- Upper half of a drone's motor pod: holds the motor on the arm.
- Datum: rotor axis at the arm tube's height; x outward, z up.
- Tube: 30 mm, ends at x = −34, with a round-ended slot 4 wide and 7 deep in its top.
- Stator: bore 26 mm, 15 high, seated at z = 23; windings reach down to z = 20.5.
- Two bearings 8 × 19 × 6 at z = 14 and 32, held by a 19 mm bore circlip above.
- The bell, 69 mm across, turns down to z = 20.5; its magnets clear the stator by 0.35 mm.
- Lower half: joint at z = 0 with a gasket squeezed to 0.8 mm; M3 screws from below at (±22.5, ±24). Clamp screws M3 at x = −86 and −76, y = ±20.5.
- Motor leads pass a 12 mm grommet at (0, −25).
- The lower half holds the motor's driver, fed by wires through the tube, and a lamp in a nose 40 mm wide that reaches x = 45. This half covers both.
- Load: 110 N up, 3 N m about the axis. Heat, spray.
- 18,000 a year.

With 0.35 mm between magnets and stator, the bearing and stator seats must share one axis. Thin walls, fins and heat suggest die-cast A380. The casting leaves 0.5 mm of stock on the post, and both seats are then milled in one set-up. Paint protects the rest.

The post is 26 mm outside and 19 inside, 3.5 mm of wall. Lift arrives at the bearings and pushes up on the circlip, so its groove at z = 38 has 1.4 mm of metal above it.

The drum is 76 mm across with its top at z = 18, which leaves 2.5 mm below the bell. Its top wall is 3 mm thick, and outer faces and cores have draft. A half-round seat 58 mm long takes the tube, and a cast key enters its slot to set the rotor upright. Fins at 5 mm pitch run across the neck. Ears take the clamp screws; the drum's four bosses are tapped M3.

The part in CadQuery (millimetres):

```python
"""Pod base."""

import math
import cadquery as cq

ROTOR_R = 702
PIVOT_R = 336
LEAD_IN = 0.3
M3_CLEAR = 3.4
WALL = 3
TUBE_D = 30
TUBE_X = 22
TUBE_L = 310
DRUM_R, POD_TOP, POD_WALL, POD_GAP = 38, 18, 2.5, 0.4
POD_TAIL, POD_NOSE, LAMP_HALF = -92, 45, 20
FIN_PITCH = 5
FIN_T = 2.4
CLAMP_SCREWS = [(x, y) for x in (-86, -76) for y in (-20.5, 20.5)]
EAR_H, EAR_Y = 6, 25
KEY_W, KEY_L = 4, 5  # a key in each half sets the rotor upright on the tube
DRUM_SCREWS = [(x, y) for x in (-22.5, 22.5) for y in (-24, 24)]
PHASE_HOLE = (0, -25)
BEARING = (8, 19, 6)  # 698
BEARING_Z = (14, 32)
POST_D, POST_TOP = 26, 40.5
STATOR_Z = 23


def tan(degrees):
    return math.tan(math.radians(degrees))


def drafted(x0, x1, half_y, z0, z1, draft, r=0):
    """A prism with this rectangle at z0, which narrows toward z1; r rounds its corners."""
    prism = (
        cq.Workplane("XY", origin=((x0 + x1) / 2, 0, z0))
        .rect(x1 - x0, 2 * half_y)
        .extrude(z1 - z0, taper=draft)
    )
    return prism.edges("not #Z").fillet(r - abs(z1 - z0) * tan(draft)) if r else prism


def turned(*profile):
    """The (radius, z) outline revolved about z."""
    return cq.Workplane("XZ").polyline(profile).close().revolve(360, (0, 0, 0), (0, 1, 0))


def boss(d, z0, z1, draft):
    """A round boss or core pin, d across at z0, which narrows toward z1."""
    return turned((0, z0), (d / 2, z0), (d / 2 - abs(z1 - z0) * tan(draft), z1), (0, z1))


def rod(d, z0, z1):
    return cq.Workplane("XY", origin=(0, 0, z0)).circle(d / 2).extrude(z1 - z0)


def rod_along_x(d, x0, x1):
    return cq.Workplane("YZ", origin=(x0, 0, 0)).circle(d / 2).extrude(x1 - x0)


TUBE_END = PIVOT_R + TUBE_X + TUBE_L - ROTOR_R
CAST_DRAFT, CORE_DRAFT = 1.5, 3


def pod_neck(r):
    """Half the sleeve round the tube, above the joint face."""
    return rod_along_x(2 * r, POD_TAIL - 1, -20).intersect(drafted(POD_TAIL, 0, 30, POD_GAP, 30, CAST_DRAFT))


def pod_ribs(first, count, z0, z1):
    """Thin drafted slices across the pod, to be trimmed to the fins' outline."""
    return (
        cq.Workplane("XY", origin=(0, 0, z0))
        .pushPoints([(x, 0) for x in range(first, first + count * FIN_PITCH, FIN_PITCH)])
        .rect(FIN_T, 90)
        .extrude(z1 - z0, taper=1.2)
    )


def tube_seat():
    """The tube's seat in the upper half, with a way on for the wires."""
    r = TUBE_D / 2
    lean = (2 * r + 0.1) * tan(CAST_DRAFT)
    key = drafted(TUBE_END - KEY_L + 1.02, TUBE_END + 1.98, KEY_W / 2 - 0.02, r + 0.1, r - 1.9, CAST_DRAFT) if False else drafted(
        TUBE_END - KEY_L + 0.02, TUBE_END + 1.98, KEY_W / 2 - 0.02, r + 0.1, r - 1.9, CAST_DRAFT
    )
    return (
        rod_along_x(TUBE_D, POD_TAIL - 2, TUBE_END + 2)
        .intersect(drafted(POD_TAIL - 2 - lean, TUBE_END + lean, 20 + lean, -r, r + 0.1, CAST_DRAFT))
        .cut(key)
        .union(rod_along_x(TUBE_D - 4, TUBE_END, -24))
    )


def pod_base_room():
    room = (
        boss(2 * (DRUM_R - 3), POD_GAP, POD_TOP - WALL, CORE_DRAFT)
        .edges(">Z")
        .chamfer(0.8)
        .cut(boss(POST_D, POD_TOP, BEARING_Z[0] - 2, CORE_DRAFT))
        .cut(drafted(POD_TAIL, TUBE_END + 3, 30, POD_TOP, 0, CORE_DRAFT))  # stop for the tube
    )
    for x, y in DRUM_SCREWS:
        room = room.cut(boss(8.6, POD_TOP, 0, CORE_DRAFT).translate((x, y, 0)))
    return room


def pod_base_casting():
    stock = 0.5
    return (
        pod_neck(20)
        .intersect(drafted(POD_TAIL, 0, 30, 0, 13, 0))
        .union(boss(2 * DRUM_R + 2.4, POD_GAP, 11, CAST_DRAFT))
        .intersect(pod_ribs(-65, 16, POD_GAP, 20))
        .union(turned(
            (0, POD_GAP), (DRUM_R, POD_GAP), (DRUM_R - 0.5, 13), (DRUM_R - 1.2, 13.5), (DRUM_R - 1.4, POD_TOP - 1), (DRUM_R - 2.4, POD_TOP),
            (15, POD_TOP), (14.7, STATOR_Z + stock),
            (POST_D / 2 + stock + 0.4, STATOR_Z + stock), (POST_D / 2 + stock, POST_TOP), (0, POST_TOP),
        ))
        .union(pod_neck(TUBE_D / 2 + POD_WALL))
        .union(pod_neck(19.9).intersect(drafted(-35, 0, 30, 0, 12.9, 0)))  # joins the last fin to the drum
        .union(drafted(POD_TAIL + 1, POD_TAIL + 21, EAR_Y, POD_GAP, EAR_H, CAST_DRAFT + 0.5, r=4))
        .union(drafted(20, POD_NOSE, LAMP_HALF, POD_GAP, 4, CAST_DRAFT, r=3))
        .cut(pod_base_room())
        .cut(tube_seat())
        .cut(boss(BEARING[1] - 2 * stock, POST_TOP, BEARING_Z[0] - 3, 2))
    )


GROOVE_D, GROOVE_W = 20, 1.1  # DIN 472 19 x 1
GROOVE_Z = BEARING_Z[1] + BEARING[2]

clamp_holes = cq.Workplane("XY", origin=(0, 0, -2)).pushPoints(CLAMP_SCREWS).circle(M3_CLEAR / 2).extrude(EAR_H + 2.5)
phase_hole = rod(12, POD_TOP - 8, POD_TOP + 0.5).translate((*PHASE_HOLE, 0))
drum_taps = cq.Workplane("XY", origin=(0, 0, POD_GAP - 0.5)).pushPoints(DRUM_SCREWS).circle(3 / 2).extrude(8.5)

result = (
    pod_base_casting()
    .cut(clamp_holes)
    .cut(phase_hole)
    .cut(drum_taps)
    .cut(rod(36, STATOR_Z, POST_TOP).cut(rod(POST_D, STATOR_Z, POST_TOP)))  # stator seat
    .cut(rod(BEARING[1], BEARING_Z[0], POST_TOP))  # seat of two 698 bearings
    .cut(rod(GROOVE_D, GROOVE_Z, GROOVE_Z + GROOVE_W))
    .edges(">Z")
    .chamfer(LEAD_IN)
)
```
